The white front of our outdoor car charger needs a dark field that frames its display and status lights and shows drivers where to hold their card.

Datum: the field's centre on the cover's flat face; x right, y up.

- Display pane: 70 × 43 mm about (0, 18.5), flush with the cover in a pocket 0.2 mm larger all round. The visible screen is 64 × 37 mm. Cover the pane's joint.
- Three indicator lenses: 6.5 × 3 mm, at y 43.5 and x −1, 13 and 27. They stand 0.25 mm above the cover and should end flush.
- Card reader, 13.56 MHz: behind the cover, 38 × 28 mm about (18, −24). Nothing may screen it.

The face is free and flat from x −50 to 48 and from y −70 to 61.

Expect sun, rain and cards rubbed across it. We need 20,000 a year.

A self-adhesive polyester film does this job. It passes the reader's field, which a metal plate would block, and it stands up to rubbing. It must be a UV-stabilised outdoor grade, since plain polyester yellows and turns brittle in the sun. At 0.25 mm thick it ends flush with the three lenses, so a card does not catch on them.

The film is 79 × 96 mm with 5 mm corners. That covers the whole card reader below and the lenses above.

The screen's window is 64 × 37 mm. The film therefore laps 3 mm onto the pane on every side and hides its joint in the cover. The lens windows are 7.1 × 3.6 mm. A web of 2.7 mm remains above them and 4.7 mm between them and the screen, wide enough not to tear or stretch when the backing is peeled off.

Outline and windows are all cut in one stroke on a steel-rule die. Such a die is true to about 0.2 mm, and a lens can sit 0.1 mm off centre in the cover. In windows no larger than the lenses, the film would ride up on them instead of lying flat. These three windows are therefore 0.3 mm larger than the lenses all round. A hairline of the white cover shows there.

CAD program (build123d, mm):

```python
"""Overlay."""

from build123d import *

OVERLAY = (79, 96, 5)
OVERLAY_T = 0.25
SCREEN = (64, 37, 1)
SCREEN_Y = 18.5
LENS, LENS_XS, LENS_Y = (6.5, 3, 0.6), (-1, 13, 27), 43.5
LENS_PLAY = 0.3  # all round, for the die and the lenses' seats; a web of 2.7 stays above the windows
CUT = Mode.SUBTRACT
level = Plane.XY.offset


def rounded(size, z=0, y=0, x=0, grow=0):
    """A rectangle (width, height, corner radius), grown all round."""
    with BuildSketch(level(z)) as sketch, Locations((x, y)):
        RectangleRounded(size[0] + 2 * grow, size[1] + 2 * grow, size[2] + grow)
    return sketch.sketch


with BuildPart() as overlay:
    with BuildSketch():
        add(rounded(OVERLAY))
        add([rounded(SCREEN, y=SCREEN_Y), *[rounded(LENS, x=x, y=LENS_Y, grow=LENS_PLAY) for x in LENS_XS]], mode=CUT)
    extrude(amount=OVERLAY_T)

result = overlay.part
```
